Each foot of a toy robot has a gearbox that drives its axle, and this is the half below the parting plane z = 0, with the axle on the z axis. It holds 2 × 20 mm steel pins, centred on z = 0, at x = 12.5, 22.5 and 32.5 (y = 0), whose gears begin at z = 2, −0.5 and −3; the axle gear's journal, 7.6 mm across at z = 0 and 7.4 at z = −8.9, with a shoulder at z = −5.3; and a motor of 20.1 × 15.1 × 25 mm, thin along x, upright at x = 42.5 with its face at z = −5.3, a 6.1 mm boss on it and a stop behind it. The lid has 4.15 mm sockets up to z = 7.7 at (6, 16) and (17.5, −9), a 1.3 mm tab of the sole enters at (30, −8.4), the foot stands on the edge at y = 18.9 with up to 14 N, the axle gives 0.125 N m, and 200,000 are needed a year.

The centre distances decide whether small gears run well, so one moulding holds the motor, the three pins and the axle. PA6 is tough in thin walls and serves as a bearing in grease. The walls are 1.2 to 1.4 mm, and all features draw along z.

The motor stands in a well that reaches down to z = −17. It takes the front 11.7 mm of the can, with 0.02 mm of play on each side at its floor and 0.13 mm at its mouth, and the can's flats keep it from turning. The close fit at the floor centres the motor, and its boss passes through a 6.2 mm hole with 0.05 mm round it.

The gears lie in steps, so their 3.9 mm bosses end at different heights, each 0.15 mm below its gear. The first rises 1.85 mm past the parting plane. The bores reach z = −10.3, deeper than the wall, and small pips outside cover their ends.

The journal runs in a boss of 10 mm, which passes the foot's load to the axle. Two posts fill the lid's sockets and take 2 mm screws. A slot receives the sole's tab and keys the box in the foot.

The model, in CadQuery:

```python
"""Foot gearbox base."""

import math
import cadquery as cq

CORE_DRAFT = 0.55
DRAFT = 0.6
PLAY = 0.15  # beside what is trapped in a moulding, and across what runs in one
LEAD_IN = 0.3  # the chamfer that guides a pin into its seat

SCREW_D, SCREW_PILOT = 2.0, 1.58
MODULE = 0.5
PINION, SPUR, AXLE_GEAR = 10, 30, 40  # teeth
PIN_D = 2
PIN_LONG = 20
PIN_SEAT, PIP = PIN_LONG / 2 + 0.3, (3.9, 0.8)  # the seats take an ISO 2338 pin at +0.5; they end in pips of this diameter and floor
SLEEVE_D = 7.6
BOX_IN, BOX_HALF, BOX_WALL = 7.7, 9.0, 1.2
AXLE_HUB_Z = -5.3
MOTOR_WELL_Z = (-17, -5.3)
MOTOR_D, MOTOR_FLATS, MOTOR_BOSS_D = 20.1, 15.1, 6.1
FOOT_BOX_TOP = 18.9
OUTLINE = [(-11.8, -11.8, 9), (51.8, -11.8, 4.5), (51.8, 11.8, 5), (30, FOOT_BOX_TOP, 8), (-3, FOOT_BOX_TOP, 5), (-11.8, 7.5, 8)]
SCREWS = [(6, 16), (17.5, -9)]


def tan(degrees):
    return math.tan(math.radians(degrees))


def pitch_r(teeth):
    return MODULE * teeth / 2


FIRST_X = pitch_r(AXLE_GEAR) + pitch_r(PINION)
STEP_X = pitch_r(SPUR) + pitch_r(PINION)
SEATS = [((FIRST_X + STEP_X * k, 0), 2.0 - 2.5 * k - PLAY) for k in range(3)]  # each a step lower
MOTOR_X = FIRST_X + 3 * STEP_X
HUB = AXLE_HUB_Z - PLAY


def outline(z, inset):
    """A closed outline at height z through the corners (x, y, radius), moved inward by inset."""
    flat = [cq.Vector(x, y, z) for x, y, _ in OUTLINE]
    arcs = []
    for k, (corner, (_, _, r)) in enumerate(zip(flat, OUTLINE)):
        before = (corner - flat[k - 1]).normalized()
        after = (flat[(k + 1) % len(flat)] - corner).normalized()
        turn = before.getAngle(after)
        inward = cq.Vector(0, 0, 1).cross(before + after).normalized()
        corner = corner + inward * (inset / math.cos(turn / 2))
        r -= inset
        leg = r * math.tan(turn / 2)
        bulge = inward * (r / math.cos(turn / 2) - r)
        arcs.append((corner - before * leg, corner + bulge, corner + after * leg))
    edges = []
    for arc, following in zip(arcs, arcs[1:] + arcs[:1]):
        edges.append(cq.Edge.makeThreePointArc(*arc))
        edges.append(cq.Edge.makeLine(arc[2], following[0]))
    return cq.Wire.assembleEdges(edges)


def gearbox_skin(t, z0, z1):
    """The drafted shape of the box, t inside its skin, from z0 down to z1."""
    sections = [outline(z, t - 0.07 + (2 - z) * tan(DRAFT)) for z in (z0, z1)]
    return cq.Workplane(obj=cq.Solid.makeLoft(sections, True))


def post(at, d, z0, z1, draft):
    """A round post or hole, d across at z0. It narrows toward z1 by draft; a negative draft widens it."""
    long = abs(z1 - z0)
    cone = cq.Solid.makeCone(d / 2, d / 2 - long * tan(draft), long, cq.Vector(*at, z0), cq.Vector(0, 0, math.copysign(1, z1 - z0)))
    return cq.Workplane(obj=cone)


def lead_in(at, d, mouth):
    """The chamfer at the mouth of a hole that runs on along the pull."""
    return post(at, d + 2 * LEAD_IN + 0.2, mouth + 0.1, mouth - LEAD_IN - 0.1, 45)


def motor_well(more, z0, z1, draft):
    """The shape of a foot's motor, grown by more, between two heights under the seam."""
    wide = MOTOR_FLATS + 2 * more
    narrowing = 2 * abs(z1 - z0) * tan(draft)
    flats = (
        cq.Workplane("XY", origin=(MOTOR_X, 0, z0))
        .rect(wide, 30)
        .workplane(offset=z1 - z0)
        .rect(wide - narrowing, 30 - narrowing)
        .loft(ruled=True)
    )
    return post((MOTOR_X, 0), MOTOR_D + 2 * more, z0, z1, draft).intersect(flats)


base = gearbox_skin(0, 0, -BOX_HALF).cut(gearbox_skin(BOX_WALL, 2, -BOX_IN))

# bosses run on into the floor
FLOOR = -BOX_IN - 0.5
for at, face in SEATS:
    base = base.union(post(at, PIP[0], face, FLOOR, -DRAFT))
    base = base.union(post(at, PIP[0], -BOX_HALF, -PIN_SEAT - PIP[1], 3))
base = base.union(post((0, 0), SLEEVE_D + 2.4, HUB, FLOOR, -DRAFT))
for at in SCREWS:
    base = base.union(post(at, 2 * SCREW_D - 0.1, BOX_IN, FLOOR, -CORE_DRAFT))
    base = base.cut(post(at, SCREW_PILOT, BOX_IN + 0.1, -1, CORE_DRAFT))

# the motor's well
base = (
    base.union(motor_well(BOX_WALL + 0.2, MOTOR_WELL_Z[1] + BOX_WALL, FLOOR, -DRAFT))
    .union(motor_well(BOX_WALL + 0.2, -BOX_HALF, MOTOR_WELL_Z[0], DRAFT))
    .cut(motor_well(0.02, MOTOR_WELL_Z[1], -20, -CORE_DRAFT))
    .cut(cq.Workplane("XY", origin=(MOTOR_X, 0, 0)).circle((MOTOR_BOSS_D + 0.1) / 2).extrude(-6))
)

# seats of the pins
for at, face in SEATS:
    base = base.cut(post(at, PIN_D + 0.02, -PIN_SEAT, face + 0.1, -CORE_DRAFT))
    base = base.cut(lead_in(at, PIN_D + 0.02 + 2 * (PIN_SEAT + face) * tan(CORE_DRAFT), face))

# the axle's sleeve
base = base.cut(post((0, 0), SLEEVE_D + 0.05, -BOX_HALF - 0.1, 0, -DRAFT)).cut(lead_in((0, 0), SLEEVE_D + 0.2, HUB))

# a slot for the sole's tab
base = base.cut(cq.Workplane("XY", origin=(30, -8.2, 1 - BOX_IN)).rect(1.6, 3.6).extrude(-5.3))

result = base
```
